A drill's feed gearbox has a grease hole in its side wall, and this flap keeps chips and coolant splashes out of it.

- Wall: flat and upright; the hole is 10 mm in diameter.
- An M4 pan-head screw, with a head of 8 mm, goes into the wall 11 mm above the hole's centre.
- With the screw slackened but not removed, the flap must swing far enough to open the whole hole.
- It is opened by hand a few times a year, and carries no load.
- 300 a year.

A plain disc does this, hung off centre on its screw. The size comes from the swing. Turned half round, the disc's centre lies 22 mm from the hole's, so its radius can be at most 22 - 5 = 17 mm if the hole is to open fully. I take 16 mm. That leaves 1 mm to spare when open, and 11 mm of overlap all round when shut.

The screw hole is 4.5 mm and sits 11 mm from the centre, with 2.75 mm of metal left to the rim. The pan head covers it.

I cut the disc by laser from 1.5 mm aluminium sheet, 5052, which stands up to coolant and stays flat under one screw. There is nothing to bend, and no hinge or spring: tightening the screw holds the flap in either position.

CAD program (build123d, mm):

```python
"""Grease flap."""

from collections import namedtuple
from build123d import *

CUT = Mode.SUBTRACT
RIGHT = (1, 0, 0)
BACK = (0, 1, 0)
UP = (0, 0, 1)
HERE = Location()
Screws = namedtuple("Screws", "kind d length grip places")  # each place: under the head, z toward the head


def at(x, y, z, way=UP):
    """A place whose z axis points that way; its x axis is the machine's x, or y if it points sideways."""
    return Location(Plane((x, y, z), x_dir=BACK if way[0] else RIGHT, z_dir=way))


SHEET = 1.52
CLEARANCE = {3: 3.4, 4: 4.5, 5: 5.5, 6: 6.6, 8: 9, 10: 11, 12: 13.5, 16: 17.5}
CAP_HEAD = {3: (5.5, 2.5), 4: (7, 3), 5: (8.5, 4), 6: (10, 5), 8: (13, 6), 10: (16, 8), 12: (18, 10), 16: (24, 14)}  # ISO 4762: head, key
BOX_X = 143
BOX_FLAP = at(BOX_X, 176, 178, RIGHT)
BOX_FLAP_SCREW = Screws("ISO7045", 4, 8, SHEET, [BOX_FLAP * Pos(0, 11, SHEET)])


def listed(places):
    return [places] if isinstance(places, Location) else list(places)


def outline(points, r=0):
    """A polygon as a sketch; a third number rounds that corner, r all the others."""
    if sum(a[0] * b[1] - a[1] * b[0] for a, b in zip(points, [*points[1:], points[0]])) < 0:
        points = points[::-1]
    with BuildSketch() as sketch:
        Polygon(*[p[:2] for p in points], align=None)
        for p in points:
            if radius := p[2] if len(p) > 2 else r:
                fillet(sketch.vertices().sort_by_distance((*p[:2], 0))[0], radius)
    return sketch.sketch


def spun(points, places=HERE, mode=Mode.ADD):
    """Revolves a section of (radius, z) corners about the z axis of each place."""
    with BuildPart() as tool:
        revolve(Plane.XZ * outline(points), Axis.Z)
    add([p * tool.part for p in listed(places)], mode=mode)


def disc(d, z0, z1, places=HERE, mode=Mode.ADD):
    with Locations(*[p * Pos(0, 0, (z0 + z1) / 2) for p in listed(places)]):
        Cylinder(d / 2, abs(z1 - z0), mode=mode)


def bore(d, z0, z1, places=HERE):
    disc(d, z0, z1, places, CUT)


def seen_from(origin, places):
    return [origin.inverse() * p for p in listed(places)]


def holes_for(screws, origin=HERE, sunk=0):
    """Clearance holes, countersunk for such screws, or counterbored if sunk is given."""
    places, d = seen_from(origin, screws.places), screws.d
    bore(CLEARANCE[d], -screws.grip, 0, places)
    if screws.kind == "ISO10642":
        spun([(0, 0), (1.12 * d, 0), (0, -1.12 * d)], places, CUT)
    if sunk:
        bore(CAP_HEAD[d][0] + 1, 0, sunk, places)


with BuildPart() as part:
    disc(32, 0, SHEET)
    holes_for(BOX_FLAP_SCREW, BOX_FLAP)

result = part.part
```
